In the air cylinder of a vacuum gate valve, a piston works in a 63 mm bore at up to 5.5 bar, pushing and pulling a rod through 33.4 mm for 100,000 cycles between services. Taking the face on which the rod's shoulder bears as datum, the rod has a 9 mm pilot 3 mm long, then M8 thread from 5.5 to 17.5 mm for the piston and a thin nut 4 mm high; the shoulder touches from 9 to 10.6 mm diameter. At the open end of the stroke the cylinder's end wall stops the piston 18 mm from the datum, where a 5 mm side port centred at 14.5 mm must stay open, and at the shut end the full bore begins 1.3 mm from the datum; a 58 × 3 mm O-ring and a split guide ring of 63 × 60 × 3.9 mm are to be carried, on 400 pistons a year.

All the features are round or drilled from one end, so the piston is turned from 6061-T6. Under air the rod's shoulder presses on it with 0.55 × 3,117 = 1,710 N, about 70 MPa, and the nut's pull comes on top. The nut must therefore be tightened to only 5 N·m. With a torque factor of 0.2 it then pulls with 5 / (0.2 × 0.008) = 3,100 N, more than the 1,650 N with which air pulls the rod, and the shoulder's pressure rises to about 200 MPa, below this alloy's yield of about 275 MPa. At 15 N·m, nearer the usual for M8, the nut alone would make 380 MPa and crush the seat.

The disc is 62.5 mm across. The guide ring sits in a groove that starts 1.5 mm from the datum, so it stays in the full bore at the shut end, and it keeps the metal about 0.2 mm off the wall. The O-ring's groove has a 58 mm floor, which squeezes the 3 mm cord by 0.5 mm, or 17%.

The disc ends at 12.5 mm with its rim chamfered, so it does not cover the port. Only a 30 mm hub goes on to 18 mm and meets the end wall. A 22 mm recess in the hub takes the nut, which therefore adds no length.

Two 4 mm holes on a 44 mm circle take a pin spanner, to hold the piston while the nut is tightened.

The model, in build123d:

```python
"""Piston. Its hub meets the cylinder's end and keeps the outer port clear"""

from build123d import *

EDGE_BREAK = 0.5
CYL_BORE = 63
PISTON_T, PISTON_H, PISTON_HUB_D, PISTON_NUT_ROOM, PISTON_PILOT_D, PISTON_PILOT_L = 12.5, 18, 30, 22, 9, 3
PISTON_PLAY, PISTON_GROOVE_D, PISTON_GROOVE_W, PISTON_SEAL_Z = 0.5, 58, 4, 9
BAND_ID = 60
BAND_Z = 3.5
SPANNER_HOLE_R, SPANNER_HOLE_D, SPANNER_HOLE_DEPTH = 22, 4, 4  # for a pin spanner
M8 = 8
UP = (Align.CENTER, Align.CENTER, Align.MIN)
CUT = Mode.SUBTRACT


def barrel(d, z0, z1, mode=Mode.ADD):
    """A cylinder along z at each current location."""
    with Locations((0, 0, min(z0, z1))):
        Cylinder(d / 2, abs(z1 - z0), align=UP, mode=mode)


def rim(builder, d, *heights):
    """The round edges of one diameter at the given heights."""
    circles = builder.edges().filter_by(GeomType.CIRCLE)
    return [e for e in circles if abs(2 * e.radius - d) < 0.001 and any(abs(e.arc_center.Z - z) < 0.001 for z in heights)]


with BuildPart() as piston:
    barrel(CYL_BORE - PISTON_PLAY, 0, PISTON_T)
    barrel(PISTON_HUB_D, PISTON_T, PISTON_H)
    with BuildSketch(Plane.XZ):
        with Locations((PISTON_GROOVE_D / 2, PISTON_SEAL_Z), (BAND_ID / 2, BAND_Z)):
            Rectangle(CYL_BORE, PISTON_GROOVE_W, align=(Align.MIN, Align.CENTER))
    revolve(axis=Axis.Z, mode=CUT)
    with Locations((0, 0, PISTON_H)):
        CounterBoreHole(M8 / 2, PISTON_NUT_ROOM / 2, PISTON_H - PISTON_T)
    barrel(PISTON_PILOT_D, 0, PISTON_PILOT_L + EDGE_BREAK, CUT)
    with PolarLocations(SPANNER_HOLE_R, 2):
        barrel(SPANNER_HOLE_D, PISTON_T - SPANNER_HOLE_DEPTH, PISTON_T, CUT)
    chamfer(rim(piston, CYL_BORE - PISTON_PLAY, 0, PISTON_T), EDGE_BREAK)

result = piston.part
```
